The electronics of a dredging robot sit in an aluminium tube, 220 outside, and all cables enter through one end. That end needs a removable cap. The tube's seat is 192 in bore and 34 deep; its face has eight M6 threads on 206, the first at 22.5° from level.

Through the cap go seven cables, in glands M20 x 1.5 that are 24 across flats, and a vacuum test port M18 x 1.5. Inside, it carries the tray with the circuit board on two M6 screws, 120 apart and 29 below the axis; the board lies below the glands. The pod is pumped down to 0.7 bar and works 20 m deep in brackish water. One leak ends the day's work. Twelve a year.

Two seals, since one hair on an O-ring would drown the board. A spigot of 191.9 goes 32 into the seat and has two grooves, 184 in diameter and 6.6 wide. A 5 mm cord in a 4 mm deep groove is squeezed by 20 %.

The spigot is left solid, so the cap is 47 thick in all, 15 of it the 220 mm flange. The glands then have long, stiff holes, and the tray's screws go into blind threads that open no way through. Some 2.3 bar stresses it by little more than 1 MPa.

The glands stand in two rows, four and three, 40 apart. That leaves 12 between the corners of neighbouring hexagons. The test port sits alone, 72 below the axis.

It is turned from 6061 bar in one piece, then drilled and tapped on the mill. The alloy matches the tube, so the two don't corrode each other, and both are anodised.

CAD program (CadQuery, mm):

```python
"""Pod cap."""

import cadquery as cq

LEFT, RIGHT = SIDES = (-1, 1)
POD_D = 220
POD_SEAT = 192
POD_SPIGOT = 32
POD_CAP = 15
POD_SCREWS = (206, 8)
POD_GROOVE = (184, 6.6, (7, 19))
POD_PLUG = (0, -72)
POD_GLANDS = [(x, 15) for x in (-60, -20, 20, 60)] + [(x, 55) for x in (-40, 0, 40)]
TRAY_FLANGE = 36
TRAY_SCREWS = 120
TRAY_Y = -53
HEX = {6: (10, 4, 5.2, 6.6, 1), 8: (13, 5.3, 6.8, 9, 1.25), 10: (16, 6.4, 8.4, 11, 1.5), 12: (18, 7.5, 10.8, 13.5, 1.75), 16: (24, 10, 14.8, 17.5, 2), 20: (30, 12.5, 18, 22, 2.5)}
CLEAR = {d: row[3] for d, row in HEX.items()}
UNION_D = 18
GLAND_D = 20


def blind_thread(part, size, depth):
    """Cuts a tapped hole in the part at hand, with three pitches of drilled hole under it."""
    pitch = HEX[size][4]
    return part.cboreHole(size - pitch, size, depth, depth + 3 * pitch)


def turned(*profile):
    """A body of revolution about z, from (diameter, z) corners."""
    return (
        cq.Workplane("XZ")
        .polyline([(d / 2, z) for d, z in profile])
        .close()
        .revolve(360, (0, 0, 0), (0, 1, 0))
    )


def pod_cap(*crown):
    """The flange stands on z = 0, and the spigot with the O-rings points to -z."""
    (groove, width, starts), spigot = POD_GROOVE, POD_SEAT - 0.1
    grooves = [corner for start in starts for corner in ((spigot, -start), (groove, -start), (groove, -start - width), (spigot, -start - width))]
    diameter, count = POD_SCREWS
    return (
        turned(*crown, (POD_D - 2, POD_CAP), (POD_D, POD_CAP - 1), (POD_D, 0), (spigot, 0), *grooves, (spigot, 1 - POD_SPIGOT), (spigot - 2, -POD_SPIGOT), (0, -POD_SPIGOT))
        .copyWorkplane(cq.Workplane("XY", origin=(0, 0, POD_CAP)))
        .polarArray(diameter / 2, 180 / count, 360, count)
        .hole(CLEAR[6])
    )


top = cq.Workplane("XY", origin=(0, 0, POD_CAP))
bottom = cq.Workplane(cq.Plane((0, TRAY_Y + TRAY_FLANGE - 12, -POD_SPIGOT), (1, 0, 0), (0, 0, -1)))

cap = (
    pod_cap((0, POD_CAP))
    .copyWorkplane(top)
    .pushPoints(POD_GLANDS)
    .cboreHole(18.5, GLAND_D, 14)
    .copyWorkplane(top)
    .pushPoints([POD_PLUG])
    .cboreHole(UNION_D - 1.5, UNION_D, 15)
)
cap = blind_thread(cap.copyWorkplane(bottom).pushPoints([(side * TRAY_SCREWS / 2, 0) for side in SIDES]), 6, 13)

result = cap
```
